When a 480 V drawout breaker is withdrawn, this shutter must drop by its own weight over six live-contact ports, each 36 x 68 mm, centred at x = -127, 0 and 127 mm and 120 and 280 mm above the cell's shelf. It hangs flat on the port wall on two shoulder screws, 10 mm in diameter and 6.5 mm long under the head, at x = 63.5 mm and heights of 110 and 325 mm; a lever's 3 mm thick, 12 mm high tongue at x = 215 mm, with 2 mm of side play each way, lifts it, its top rising from 98 to 230 mm and standing at 218 mm while the breaker's 60 mm high contacts are in the ports. A wire duct begins at x = 234 mm, a rail below the tongue reaches 62 mm high, the air is dry indoor air, and 1000 are needed a year.

Live copper lies just behind this plate, so it is GPO-3, a glass polyester that insulates and resists tracking. At 1000 a year the flat outline is routed from 6 mm sheet, which leaves 0.5 mm of play under the screw heads. Ordinary sheet may be up to 0.6 mm over its nominal thickness; the heads would then clamp the plate, and it could not drop. So the sheet must be ordered at 6.2 mm at most, sanded if need be, and gauged before it is routed.

Down, the plate laps the ports by at least 4 mm. Three windows of 36 x 84 mm lie between the two port rows. Lifted 71 mm, they stand before the upper contacts, and the lower edge clears the lower contacts by about 3 mm.

The tongue's highest point lifts the plate 83 mm, so the two guide slots allow 88 mm. The lower slot needs a foot that hangs between two poles. The screws stand 215 mm apart, so 0.3 mm of slot play lets the plate tilt by less than 0.1°, although it is lifted far to one side.

The ear is a fork open below. Its 9 mm slot gives the tongue 3 mm each side, and its prongs reach below the tongue's lowest position, so the tongue can't come out.

The part in CadQuery (millimetres):

```python
"""Shutter. Drawn shut, hanging on its two screws; z = 0 lies 10 mm below the cell's shelf. Lifted, its lower edge clears the load ports and its windows stand before the line ports."""

import cadquery as cq

POLE_PITCH = 127
POLE_X = (-POLE_PITCH, 0, POLE_PITCH)
LOAD_Z, LINE_Z = 130, 290
STAB_MID = (LOAD_Z + LINE_Z) / 2
SHUTTER_T, SHUTTER_LIFT, SHUTTER_LAP, PORT_W, PORT_H = 6, 88, 4, 36, 68
SHUTTER_STUDS = [(POLE_PITCH / 2, z) for z in (120, 335)]
TONGUE_X = 215
EAR_SLOT_W, EAR_SLOT_Z, EAR_RIM = 9, (86, 157), 11  # the shutter's ear is a fork, and the tongue at its lowest still lies between the prongs
PIVOT_D = 10

half, ear = POLE_PITCH + PORT_W, TONGUE_X + EAR_SLOT_W / 2 + EAR_RIM
low, top = LOAD_Z - PORT_H / 2 - SHUTTER_LAP, SHUTTER_STUDS[1][1] + 15
(under, root), over = EAR_SLOT_Z, EAR_SLOT_Z[1] + EAR_RIM
fork = [(TONGUE_X + s * EAR_SLOT_W / 2, v) for s, v in ((-1, under), (-1, root), (1, root), (1, under))]
x, z = SHUTTER_STUDS[0]
foot = z - SHUTTER_LIFT - 15

plate = (
    cq.Workplane("XZ")
    .polyline([(-half, top), (-half, low), (x - 16, low), (x - 16, foot), (x + 16, foot), (x + 16, low), (half, low), (half + 30, under), *fork, (ear, under), (ear, over), (half, over + 15), (half, top)])
    .close()
    .extrude(SHUTTER_T)
    .edges("|Y")
    .fillet(4)
)
panes = (
    cq.Workplane("XZ")
    .pushPoints([(pole, STAB_MID) for pole in POLE_X])
    .rect(PORT_W, LINE_Z - LOAD_Z - PORT_H - 2 * SHUTTER_LAP)
    .extrude(SHUTTER_T)
    .edges("|Y")
    .fillet(3)
)
slots = (
    cq.Workplane("XZ")
    .pushPoints([(u, v - SHUTTER_LIFT / 2) for u, v in SHUTTER_STUDS])
    .slot2D(SHUTTER_LIFT + PIVOT_D + 0.1, PIVOT_D + 0.3, 90)
    .extrude(SHUTTER_T)
)

result = plate.cut(panes).cut(slots)
```
